At a robot arm's wrist, a cable ribbon 36 mm wide and 1.6 mm thick winds loosely round a turning hub, 87 mm across, through 227°. This drum holds it and lets it out at one side, through an outlet frame with two M3 screws. Datum is the front of a diamond friction shim, 0.15 mm thick, on the gear housing's front face, which has a 104 mm neck, eight M4 threads on 94 mm and a 4 mm pin. Inside this shim the drum also clamps the bearings' outer rings, through a ring 85 mm across. A lip seal, 78 mm across and 5 wide, sits in front of that face. A lid closes the drum 71 mm ahead. A stop plate on the hub, 145 mm across, turns from 12.5 to 16.5 mm ahead; it meets a 6 mm pin, 16 long, which the drum holds at radius 70 and which takes the joint's 372 N·m. A 3 mm disc, screwed to the drum, parts ribbon and plate. Dust, −135 °C; two a year.

Nearly all of it is round, so it is turned from 7075 aluminium; holes, flat and window are milled afterwards.

The wall is 2 mm thick and 170 mm across, which leaves the ribbon almost 40 mm between hub and wall. At the front a 6 mm rim takes eight M3 lid screws. Further in, a step carries the disc, and behind it a well 148 mm across clears the stop plate.

The floor is 12 mm thick at the M4 screws and sinks their heads, so the plate passes over them. A skirt behind it centres the drum on the neck, and deepens the stop pin's hole to 18 mm. The pin takes 372 / 0.07 = 5.3 kN, or 77 MPa on average over the 11.5 mm that it is seated. The plate pushes it 2.5 mm above the floor, so the hole's mouth sees about 410 MPa, which 7075-T6 bears, as it yields at about 500.

A flat, 6 mm deep, seats the outlet frame. It cuts through the wall over 51 x 46 mm, so the frame is pushed against the flat's front end, and shuts the drum there. A window of 56 x 42 mm widens the opening for the ribbon. The disc covers 2 mm of the window's height, which leaves the ribbon 2 mm to spare at each edge.

The part in CadQuery (millimetres):

```python
"""Wrist spool drum. z = 0 is the lid's front face, and z runs backward: the brief's datum is at z = 74 (NOSE)."""

import math
import cadquery as cq

FIT = 0.03
LEAD_IN = 0.5
DOWEL_FIT = 0.02  # a dowel's hole is reamed so much under size where it is pressed in, and over size where it slides
PITCH = {2.18: 0.454, 3: 0.5, 4: 0.7, 5: 0.8, 6: 1, 8: 1.25, 10: 1.5, 12: 1.75}
CORE = {3: 2.5, 4: 3.3, 5: 4.2, 6: 5, 8: 6.8, 10: 8.5, 12: 10.2}
CLEAR = {3: 3.4, 4: 4.5, 5: 5.5, 6: 6.6, 8: 9, 10: 11, 12: 13.5}
COUNTERBORE = {4: 8, 5: 10, 6: 11, 8: 14, 10: 18}
LID_T = 3
RIM_T = 6
DRUM_WALL = 2
RIM_W = 6
DRUM_BLEND = 3
SHELF = 56
FLOOR = 62
SPOOL_W = 65
NOSE = 74
SEAL_W = 5
SKIRT = 80
DRUM_DOWEL_TURN = 45
OUTLET_FLAT = 6
OUTLET_SCREW = 26
OUTLET_SCREW_S = 60
WINDOW_S = 13
INNER_RING = 68
NECK = 104
DRUM_PCD = 94
DRUM_BOSS = 78
DRUM_SCREWS = 8
DRUM_DOWEL = 4
STOP_R = 70
STOP_PIN = 6
SPOOL_R = 85
SPOOL_SHELF = 74


def polar(r, angle):
    return r * math.cos(math.radians(angle)), r * math.sin(math.radians(angle))


def circle_of(pcd, count, start=0):
    return [polar(pcd / 2, start + 360 * k / count) for k in range(count)]


def on_top(z):
    """A face that looks up."""
    return cq.Workplane("XY", origin=(0, 0, z))


def below(z):
    """A face that looks down."""
    return cq.Workplane(cq.Plane(origin=(0, 0, z), xDir=(1, 0, 0), normal=(0, 0, -1)))


def chamfered(points, size=LEAD_IN, but=None):
    """A half section (r, z) with a lead-in on each square outside corner, but for one that is to be rounded."""
    corners = [cq.Vector(*p) for p in points]
    turn = math.copysign(1, sum(a.cross(b).z for a, b in zip(corners, corners[1:] + corners[:1])))
    out = []
    for p, a, b, c in zip(points, corners[-1:] + corners[:-1], corners, corners[1:] + corners[:1]):
        if p != but and turn * (b - a).normalized().cross((c - b).normalized()).z > 0.95:
            cut = min(size, 0.34 * (b - a).Length, 0.34 * (c - b).Length)
            out += [b + (a - b).normalized() * cut, b + (c - b).normalized() * cut]
        else:
            out.append(b)
    return [(p.x, p.y) for p in out]


def tap(part, face, points, d, depth):
    """A blind thread, with the core hole that runs on under it."""
    part = part.copyWorkplane(face).pushPoints(points).hole(d, depth)
    return part.copyWorkplane(face).pushPoints(points).hole(CORE[d], depth + 3 * PITCH[d])


DRUM_SUNK = 4.5


def drum_profile():
    r = SPOOL_R
    neck, seal, hole = (NECK + FIT) / 2, INNER_RING / 2 + SEAL_W, INNER_RING / 2 + 1
    return chamfered(
        [
            (r - DRUM_WALL, LID_T),
            (r + RIM_W, LID_T),
            (r + RIM_W, LID_T + RIM_T),
            (r, LID_T + RIM_T),
            (r, SPOOL_W),
            (DRUM_BOSS, SPOOL_W),
            (DRUM_BOSS, SKIRT),
            (neck, SKIRT),
            (neck, NOSE),
            (seal, NOSE),
            (seal, NOSE - SEAL_W),
            (hole, NOSE - SEAL_W),
            (hole, FLOOR),
            (SPOOL_SHELF, FLOOR),
            (SPOOL_SHELF, SHELF),
            (r - DRUM_WALL, SHELF),
        ],
        but=(r, SPOOL_W),
    )


def outlet_face():
    """The flat on the drum's +x side: x runs across it, y along the axis."""
    return cq.Workplane("YZ", origin=(SPOOL_R - OUTLET_FLAT, 0, 0))


LID_SCREWS = circle_of(2 * SPOOL_R + 5, 8, 22.5)
SEPARATOR_SCREWS = circle_of(2 * SPOOL_SHELF + 8, 4, 45)
OUTLET_SCREWS = [(s * OUTLET_SCREW, OUTLET_SCREW_S) for s in (-1, 1)]  # into the drum
OUTLET_START, WINDOW_H, WINDOW_R, WINDOW_DEPTH = LID_T + RIM_T + 1, SHELF - WINDOW_S - 1, 3.5, 3
WINDOW_W = 2 * round(math.sqrt((SPOOL_R - DRUM_WALL) ** 2 - (SPOOL_R - OUTLET_FLAT - 1) ** 2))

drum = (
    cq.Workplane("XZ")
    .polyline(drum_profile())
    .close()
    .revolve(360, (0, 0, 0), (0, 1, 0))
    .edges("%CIRCLE")
    .filter(lambda e: abs(e.radius() - SPOOL_R) < 1e-4 and abs(e.Center().z - SPOOL_W) < 1e-4)
    .fillet(DRUM_BLEND)
)

flat = (
    outlet_face()
    .center(0, (OUTLET_START + SPOOL_W) / 2)
    .rect(SPOOL_R, SPOOL_W - OUTLET_START)
    .extrude(OUTLET_FLAT + 1)
)
window = (
    outlet_face()
    .center(0, WINDOW_S + WINDOW_H / 2)
    .rect(WINDOW_W, WINDOW_H)
    .extrude(-WINDOW_DEPTH)
    .edges("|X")
    .fillet(WINDOW_R)
)
drum = drum.cut(flat).cut(window)

drum = tap(drum, outlet_face(), OUTLET_SCREWS, 3, 6.8)
drum = (
    drum.copyWorkplane(below(LID_T))
    .pushPoints(LID_SCREWS)
    .hole(3, RIM_T)
    .copyWorkplane(below(FLOOR))
    .pushPoints(circle_of(DRUM_PCD, DRUM_SCREWS, 180 / DRUM_SCREWS))
    .cboreHole(CLEAR[4], COUNTERBORE[4], DRUM_SUNK, NOSE - FLOOR)
    .copyWorkplane(on_top(NOSE))
    .pushPoints([polar(DRUM_PCD / 2, DRUM_DOWEL_TURN)])
    .cskHole(DRUM_DOWEL + DOWEL_FIT, DRUM_DOWEL + 2 * LEAD_IN, 90, NOSE - FLOOR)
    .copyWorkplane(below(FLOOR))
    .pushPoints([(-STOP_R, 0)])
    .hole(STOP_PIN - DOWEL_FIT, SKIRT - FLOOR)
)
drum = tap(drum, below(SHELF), SEPARATOR_SCREWS, 3, 5.8)

result = drum
```
